A toy buggy's body is an open roll cage with thin sheet panels on it, and this piece is the cage's right side. x runs rearward from mid-wheelbase, y right, z up from the floor.

The side panel's inner face is at y 45.2, with screws at (x, z) (−46.5, 111), (±38.5, 85) and (47.5, 111). Behind x 54 it bends inward by 12.5°, with a last screw at (102.3, 34.5, 111.5). The two screws at z 85 go on into chassis posts that end at y 41.3. The roof rests at z 143.6 with screws at (−24.3, 31.4) and (26.5, 31.4), the bonnet at z 115.2 with one at (−100, 28.5). All are 2 mm tapping screws.

A centre frame offers 2 mm pegs, pointing outward, at (−100, 22.6, 111), (−24.3, 25.5, 141.1) and (26.5, 25.5, 141.1). The left side meets this one at y 0 behind the seats.

Someone may lean on a roof corner with 50 N. 60,000 a year.

Most fixings face sideways, so the side is moulded in one piece of ABS and drawn along y, parted through the axes of its tubes. Bent metal tube would have to be joined at six corners, and would still need a lug for every screw.

Main tubes are 3.8 mm across and the lesser ones 3.3. A front corner of the roof stands on the windscreen pillar: 35 mm, leaning, so 50 N on the corner becomes about 69 N along it. Taken as pinned at both ends, it buckles at roughly π² × 2200 × 10.2 / 35² = 180 N.

Bosses bring four of the panel screws out to y 45.2. The two lower ones have clear holes, so the same screws clamp panel and cage to the chassis. Three lugs reach inward to carry the roof and bonnet screws, and each has a 2.3 mm hole for a peg of the centre frame. Side pins core the upright holes. The slanted one at the tail is drilled, which saves a slanting slide.

CAD program (build123d, mm):

```python
"""Right cage side."""

from math import cos, radians, sin, tan
from build123d import *

DRAFT = 1
FINE_DRAFT = 0.6  # the lugs and the rear cross tube
SHEET = 0.8
SMALL = dict(d=2, pilot=1.6, clear=2.3, head=4.4, boss=4.6)  # holes for the 2 mm tapping screws
CAGE_POST, CAGE_POST_Y = (38.5, 85), 41.3
PANEL_Y, PANEL_FOLD_X, TAIL_ANGLE = 45.2, 54, 12.5
PANEL_SCREWS = [(-46.5, 111), (-CAGE_POST[0], CAGE_POST[1]), CAGE_POST, (47.5, 111)]
TAIL_SCREW = (103.5, 111.5)  # in the flat
ROOF_Z = 143.6
ROOF_SCREWS = [(x, y) for x in (-24.3, 26.5) for y in (-31.4, 31.4)]
BONNET_Z = 116
BONNET_SCREWS = [(x, s * y) for x, y in ((-100, 28.5), (-56.5, 37.7)) for s in (-1, 1)]
TUBE_D, THIN_TUBE_D, FRAME_Z, RAIL_Z, PEG_D = 3.8, 3.3, 111.3, 141.4, 2
LUG_L, PEG_DROP = 5.9, 0.3  # the cage sides reach so far past the screws of roof and bonnet
CAGE_Y = PANEL_Y - TUBE_D / 2 - 0.2
CAGE = {  # nodes of the right side of the cage
    "scuttle": (-47.5, CAGE_Y, 116), "screen": (ROOF_SCREWS[0][0], 35.8, RAIL_Z), "hoop": (ROOF_SCREWS[2][0], 35.8, RAIL_Z), "shoulder": (18.5, CAGE_Y, 117.5),
    "sill": (-15, CAGE_Y, 100), "waist": (59, 41.6, 116), "tail top": (97, 30.6, 124.5), "tail": (102, 32, 114), "notch": (-48, CAGE_Y, 96.8),
    "rail end": (-96, 34, 104.8), "nose": (BONNET_SCREWS[0][0], 32.4, FRAME_Z), "front foot": (-CAGE_POST[0], CAGE_Y, CAGE_POST[1]), "rear foot": (CAGE_POST[0], CAGE_Y, CAGE_POST[1]),
    "pillar": (PANEL_SCREWS[3][0], CAGE_Y, PANEL_SCREWS[3][1])}
CAGE_TUBES = [("scuttle", "screen"), ("screen", "hoop"), ("hoop", "shoulder"), ("hoop", "tail top"), ("tail top", "tail"), ("scuttle", "notch"), ("notch", "rail end"), ("rail end", "nose")]
CAGE_THIN_TUBES = [("scuttle", "sill"), ("sill", "shoulder"), ("shoulder", "waist"), ("waist", "tail"), ("waist", "hoop"), ("waist", "tail top"),
                   ("notch", "front foot"), ("front foot", "rear foot"), ("rear foot", "pillar"), ("pillar", "waist")]
CUT = Mode.SUBTRACT


def outline(*points, r=0):
    if sum(a[0] * b[1] - a[1] * b[0] for a, b in zip(points, points[1:] + points[:1])) < 0:
        points = points[::-1]
    with BuildSketch() as sketch:
        Polygon(*points, align=None)
        if r:
            fillet(sketch.vertices(), r)
    return sketch.sketch


def rect(x0, x1, y0, y1, r=0):
    return outline((x0, y0), (x1, y0), (x1, y1), (x0, y1), r=r)


def pad(sketch, z0, z1, on=Plane.XY, draft=DRAFT, edge=0, mode=Mode.ADD):
    """An extrusion from z0 that narrows toward z1 by its draft; edge rounds its far end."""
    with BuildPart() as feature:
        face = sketch.face()
        extrude(face if face.normal_at().Z > 0 else -face, abs(z1 - z0), taper=draft)
        if feature.part.center().Z * (z1 - z0) < 0:
            mirror(about=Plane.XY, mode=Mode.REPLACE)
        if edge:
            fillet(feature.faces().sort_by(Axis.Z)[-1 if z1 > z0 else 0].edges(), edge)
    add(on.offset(z0).location * feature.part, mode=mode)


def turned(profile, at=(0, 0), on=Plane.XY, mode=Mode.ADD):
    """A revolve of (radius, height) corners about the normal of a plane."""
    with BuildPart() as feature:
        revolve(Plane.XZ * outline(*profile), Axis.Z)
    add(on.location * Pos(*at) * feature.part, mode=mode)


def post(d, z0, z1, at=(0, 0), on=Plane.XY, draft=DRAFT, mode=Mode.ADD):
    """A round boss or pocket, d across at z0, that narrows toward z1."""
    turned([(0, z0), (d / 2, z0), (d / 2 - abs(z1 - z0) * tan(radians(draft)), z1), (0, z1)], at, on, mode)


def hole(d, z0, z1, at=(0, 0), on=Plane.XY):
    post(d, z0, z1, at, on, 0, CUT)


def tube(a, b, d, short=0.0):
    way = Vector(b) - Vector(a)
    with Locations(Plane((Vector(a) + Vector(b)) / 2, z_dir=way)):
        Cylinder(d / 2, way.length - 2 * short)


def ball(at, d, mode=Mode.ADD):
    with Locations(Location(tuple(at), (11, 17, 23))):
        Sphere(d / 2, mode=mode)


def side_plane(side):
    """Sketches in (x, z) on the left (-1) and in (-x, z) on the right, heights outward."""
    return Plane((0, 0, 0), x_dir=(-side, 0, 0), z_dir=(0, side, 0))


TAIL_WAY = Vector(cos(radians(TAIL_ANGLE)), -sin(radians(TAIL_ANGLE)), 0)
FOLD_R, FOLD_K = 2, 0.43


def fold_allowance(angle):
    return radians(angle) * (FOLD_R + FOLD_K * SHEET)


def fold_place(x, angle):
    """Takes what lies past a fold from the flat to its place."""
    half = fold_allowance(angle) / 2
    return Pos(x - half, 0, -FOLD_R) * Rot(0, angle, 0) * Pos(-x - half, 0, FOLD_R)


LEFT_PANEL = Plane((0, -PANEL_Y, 0), x_dir=(1, 0, 0), z_dir=(0, -1, 0)).location
_x, _y, _z = (LEFT_PANEL * fold_place(PANEL_FOLD_X, TAIL_ANGLE) * Pos(*TAIL_SCREW)).position
TAIL_BOSS = Plane((_x, -_y, _z), x_dir=-TAIL_WAY, z_dir=(-TAIL_WAY.Y, TAIL_WAY.X, 0))  # under the right panel's last screw
CAGE_LUGS = [(CAGE["nose"], BONNET_SCREWS[1], BONNET_Z - SHEET), (CAGE["screen"], ROOF_SCREWS[1], ROOF_Z), (CAGE["hoop"], ROOF_SCREWS[3], ROOF_Z)]  # node, screw and seat of each
BRIDGE_PEGS = [(x, screw[1] - LUG_L, z - PEG_DROP) for (x, _, z), screw, _ in CAGE_LUGS]


def cage_side(drilled):
    """The right one."""
    for tubes, d in ((CAGE_TUBES, TUBE_D), (CAGE_THIN_TUBES, THIN_TUBE_D)):
        for a, b in tubes:
            tube(CAGE[a], CAGE[b], d, 0.35)
    for name, at in CAGE.items():
        if name not in ("front foot", "rear foot", "pillar"):
            ball(at, TUBE_D + 0.3)
    right = side_plane(1)
    for x, z in PANEL_SCREWS:
        through = z == CAGE_POST[1]
        post(5.2, CAGE_Y, PANEL_Y, (-x, z), right)
        post(5.2, CAGE_Y, CAGE_POST_Y - (0 if through else 0.6), (-x, z), right)
        hole(SMALL["clear" if through else "pilot"], 38, 48, (-x, z), right)
    x, y, z = TAIL_BOSS.from_local_coords((0, 0, -2))
    for end in (y + 2.7, y - 3.2):
        post(5.8, CAGE["tail"][1], end, (-x, z), right)
    post(7, 0, 2, on=TAIL_BOSS, draft=0, mode=CUT)
    if drilled:
        hole(SMALL["pilot"], 1, -8, on=TAIL_BOSS)
    x, y, z = CAGE["tail top"]
    post(TUBE_D - 0.3, y, 0.05, (-x, z), right, FINE_DRAFT)  # half of the rear cross tube
    for (node, screw, seat), (x, y, z) in zip(CAGE_LUGS, BRIDGE_PEGS):
        pad(rect(-x - 2.4, 2.4 - x, z - 2.25, z + 2.25, 1), node[1] + 0.8, y, right, FINE_DRAFT)
        post(4.4, z + 1, seat, screw, draft=0)
        hole(SMALL["pilot"], z - 3, seat, screw)
        hole(PEG_D + 0.3, y - 1, y + 2.9, (-x, z), right)


drilled = True

with BuildPart() as side:
    cage_side(drilled)

result = side.part
```
